Twelve arc magnets are glued by hand into a steel ring, to make the rotor of a small motor. They pull at each other while the glue is wet. This part sets their places and stays in the rotor.

From the ring's open mouth, in mm:
- Ring: bore 31.5.
- Magnets: 24° of arc each, at an even 30° pitch, radius 13.8 to 15.7, 10 long. Their front ends must be flush with the mouth.
- A flat disc closes the ring at 14.
- Nothing may stand inside radius 13.7, which is kept free for the stator.

The magnets go in from the mouth, one at a time. Epoxy is then cast under vacuum round everything, and must reach all gaps. The rotor turns at up to 4,200 rev/min in sea water.

Yearly need: 5,000. The part must not disturb the magnetic field.

The part is a fixture that stays inside, so it has to be cheap, exact and non-magnetic. I injection mould it in polycarbonate.

A ring 4 mm long fills the space between disc and magnets. With its back on the disc, its front face stops each magnet at 10 mm, flush with the mouth. It is 1.6 mm thick, with an inner radius of 14.05 mm, clear of the stator.

Twelve fingers stand in the 6° gaps between the magnets, with 0.05 mm of play on each flank at the root. They are 8 mm long, so they guide most of a magnet's length but end short of the mouth. The last millimetre is pointed, to lead the magnet in.

The outside is 0.1 mm clear of the ring's bore. One flat, 0.4 mm deep, keeps the moulding gate's stub off the steel and lets epoxy past.

The part in build123d (millimetres):

```python
"""Magnet cage."""

import functools
import math
from build123d import *

DRAFT = 0.7
TAPER = math.tan(math.radians(DRAFT))
WALL = 2
PLAY = 0.1  # on each side of a moulded fit
TUBE_DRAFT = 0.55
HUB_END_Y = 27.5
RING_BORE = 31.5
RING_Y = 7
MAGNETS = 12
MAGNET_L = 10
MAGNET_ARC = 24
CAGE_T, FINGER_L, FINGER_TIP, FINGER_PLAY = 1.6, 8, 1, 0.05  # the cage spaces the magnets and stops them
CAGE_FLAT = 0.4  # keeps the gate's stub off the ring's bore, and lets the epoxy past
ROTOR_END_Y = HUB_END_Y - WALL
DISC_T = 4.5
CAGE_L = ROTOR_END_Y - DISC_T - RING_Y - MAGNET_L
EDGE = 0.3  # lead-in chamfers


def outline(corners):
    """A polygon from (x, y) or (x, y, corner radius)."""
    with BuildSketch() as shape:
        Polygon(*[c[:2] for c in corners], align=None)
        for x, y, *radius in corners:
            if any(radius):
                fillet(shape.vertices().sort_by_distance((x, y, 0))[0], radius[0])
    return shape.sketch


def finger_section(z, inset):
    """A finger on +x at a height, between the flanks of two magnets."""
    outer, slope = RING_BORE / 2 - PLAY, math.tan(math.radians(180 / MAGNETS - MAGNET_ARC / 2))
    side = [(r, r * slope - FINGER_PLAY - inset) for r in (outer - CAGE_T + PLAY + inset, outer - PLAY - inset)]
    return Plane.XY.offset(z) * outline([*[(x, -y) for x, y in side], *side[::-1]])


@functools.cache
def make_magnet_cage():
    """The magnets stop on z = 0, between twelve pointed fingers; the ring behind them stands on the disc.

    z = 0 lies 10 mm inside the steel ring's mouth, and z points to the disc.
    """
    outer, lean, finger_lean = RING_BORE / 2 - PLAY, CAGE_L * TAPER, (FINGER_L - FINGER_TIP) * math.tan(math.radians(TUBE_DRAFT))
    with BuildPart() as finger:
        loft([finger_section(0, 0), finger_section(FINGER_TIP - FINGER_L, finger_lean), finger_section(-FINGER_L, EDGE)], ruled=True)
    with BuildPart() as cage:
        with BuildSketch(Plane.XZ):
            add(outline([(outer - CAGE_T, 0), (outer, 0), (outer - lean, CAGE_L - EDGE), (outer - lean - EDGE, CAGE_L), (outer - CAGE_T + lean, CAGE_L)]))
        revolve(axis=Axis.Z)
        with BuildSketch():
            with Locations((outer - CAGE_FLAT, 0)):
                Rectangle(CAGE_T, RING_BORE, align=(Align.MIN, Align.CENTER))
        extrude(amount=CAGE_L, taper=-DRAFT, mode=Mode.SUBTRACT)
        with PolarLocations(0, MAGNETS, 180 / MAGNETS):
            add(finger.part)
    return cage.part


result = make_magnet_cage()
```
